On top of a palletizer's column this shaft carries the lift belt's pulley and takes its torque from a worm gearbox: 267 N m at each start, 455 at most, with up to 6 kN of belt pull across it. Along the axis from the belt's middle, the pulley (bore 35, 10 mm keyway) reaches from −55 to 33 mm; the gearbox's hollow output (bore 35, 10 mm keyway, mouth relieved 2 mm) from 40 to 180; and a bearing's inner ring, bore 35, from −124.4 to −81.5. The shaft must not creep out of the gearbox. One is needed per machine, 100 a year.

All three neighbours have a 35 mm bore, so the shaft is 34.97 mm throughout, with a 45 mm collar in the 7 mm between pulley and gearbox. The collar locates both.

The weakest place is the keyway under the pulley. There 6 kN, shared between the bearing and the middle of the gearbox, gives about 320 N m. With 267 N m of torque the combined stress is near 110 MPa. I take 42CrMo4, since this load reverses with every turn.

The keyways are 5 mm deep, for keys 70 and 90 mm long. At a start the pulley's key presses on the shaft with 15.3 kN / (60 × 5) = 51 MPa.

A 2 mm fillet at the collar fits the gearbox's relieved mouth. The shaft ends at 179 mm, 1 mm inside the hub, so a washer on the M10 thread in its end pulls the collar tight. It is turned from both ends, milled for the keys and blackened.

The model, in CadQuery:

```python
"""Head shaft."""

import cadquery as cq

PITCH = {3: 0.5, 4: 0.7, 5: 0.8, 6: 1, 8: 1.25, 10: 1.5, 12: 1.75, 14: 2, 16: 2}
CORE = {3: 2.5, 4: 3.3, 5: 4.2, 6: 5, 8: 6.8, 10: 8.5, 12: 10.2, 14: 12, 16: 14}
THREAD_DEPTH = 22  # of blind holes
PULLEY_W = 66
PULLEY_BORE = 35
WORM_Y = 110
WORM_HUB = 140
WORM_BORE = 35
STAND_Y = -80
HEAD_SHAFT_ENDS = (STAND_Y - 46, WORM_Y + WORM_HUB / 2 - 1)
HEAD_COLLAR, HEAD_FILLET = 45, 2
PULLEY_KEY_Y = -4
PULLEY_KEY, WORM_KEY = (10, 8, 70, 5), (10, 8, 90, 5)  # width, height, length, depth in the shaft; DIN 6885


def drilled_depth(d, depth):
    return depth + round(3 * PITCH[d])


def tapped_hole(workplane, d, depth):
    """A blind thread, with its core hole three pitches deeper."""
    return workplane.cboreHole(CORE[d], d, depth, drilled_depth(d, depth))


def head_shaft_steps():
    """Diameter and end of each length: the seat of bearing and pulley, the collar, and the worm wheel's seat."""
    return [(PULLEY_BORE - 0.03, PULLEY_W / 2), (HEAD_COLLAR, WORM_Y - WORM_HUB / 2), (WORM_BORE - 0.03, HEAD_SHAFT_ENDS[1])]


def head_shaft_keys():
    return [(PULLEY_KEY, PULLEY_BORE, PULLEY_KEY_Y), (WORM_KEY, WORM_BORE, WORM_Y)]


steps, (start, end) = head_shaft_steps(), HEAD_SHAFT_ENDS
shaft = cq.Workplane("XY")
for (d, to), low in zip(steps, [start] + [to for _, to in steps]):
    shaft = shaft.union(cq.Workplane("XY", origin=(0, 0, low)).circle(d / 2).extrude(to - low))
shaft = shaft.faces("<Z or >Z").edges().chamfer(1)
shaft = (
    shaft.edges("%CIRCLE")
    .filter(lambda e: abs(e.Center().z - steps[1][1]) < 0.01 and abs(2 * e.radius() - steps[2][0]) < 0.01)
    .fillet(HEAD_FILLET)
)
for (width, _, length, depth), d, z in head_shaft_keys():
    floor = cq.Plane(origin=(d / 2 - depth, 0, z), xDir=(0, 0, 1), normal=(1, 0, 0))
    shaft = shaft.cut(cq.Workplane(floor).slot2D(length, width).extrude(depth))
shaft = tapped_hole(shaft.faces(">Z").workplane(origin=(0, 0, end)), 10, THREAD_DEPTH)

result = shaft
```
